This shaft turns in each of a camera gimbal's three joints and carries the next link. Heights run along the axis from the joint's mounting plane. Two 10 x 19 x 5 mm bearings sit from -3.5 to 1.5 and from 6 to 11; their inner rings are 12.9 mm outside. A wave washer, 0.65 high when fitted, and a 0.5 shim must be held under the lower one at 40 N. A magnet ring, 10 mm bore, sits from -7.3 to -5.8. The motor's steel rotor has a 38 mm bore and ends at 13; coils reach 11.5. The housing round it has a 41.6 mm bore. The link seats at 15, with a 12 mm bore and M2.5 screws at ±10, ±4.5. A 2.6 mm harness runs through the middle. Worst loads: 1.5 N m bending, 27 N axial, 0.2 N m torque. 360 a year.

Bearings, rotor and link all have to share one axis, so I turn the hub in one piece from 6061-T6. The journal is 9.99 mm for a sliding fit in the bearings. A 7 mm bore leaves the harness free to twist, and it flares at the top so that the bend doesn't chafe. At the upper bearing 1.5 N m gives about 20 MPa.

A 12.6 mm shoulder rests on the inner ring only. Below, a groove 9 mm across takes a snap clip, which holds shim and wave washer at their fitted height. The disc's underside is at 12, half a millimetre over the coils. A 37.9 mm spigot centres the rotor under a 41 mm flange, and that flange leaves a 0.3 mm gap to the housing, which hinders rain.

On top a spigot 1 mm high centres the link. Four M2.5 threads go right through the 3 mm disc.

The part in FreeCAD (millimetres):

```python
"""Joint hub."""

import FreeCAD as App
import Part
from FreeCAD import Vector

HUB_SCREW = (10, 4.5)
HUB_OUTSIDE = [(4.7, -7.3), (4.995, -7), (4.995, 11), (6.3, 11), (6.3, 12), (18.7, 12), (18.97, 12.3), (18.97, 13), (20.5, 13), (20.5, 15), (5.98, 15), (5.98, 15.7), (5.7, 16)]
HUB_INSIDE = [(3.5, -7.3), (3.5, 14.5), (5, 16)]
HUB_GROOVE = (9, -5.75, -4.6)


def corners_of(half_x, half_y, x=0.0, y=0.0):
    return [(x + sx * half_x, y + sy * half_y) for sy in (-1, 1) for sx in (-1, 1)]


def revolved(outside, inside):
    """A turned body from its outer and inner profile, (radius, z) from bottom to top."""
    points = [Vector(r, 0, z) for r, z in [*outside, *inside[::-1]]]
    face = Part.Face(Part.makePolygon(points + points[:1]))
    return face.revolve(Vector(0, 0, 0), Vector(0, 0, 1), 360)


HUB_SCREWS = corners_of(*HUB_SCREW)

root, low, high = HUB_GROOVE
part = revolved(HUB_OUTSIDE, HUB_INSIDE)
part = part.cut(revolved([(6, low), (6, high)], [(root / 2, low), (root / 2, high)]))
part = part.cut([Part.makeCylinder(2.5 / 2, 5, Vector(x, y, 11)) for x, y in HUB_SCREWS])

result = part
Part.show(result)
```
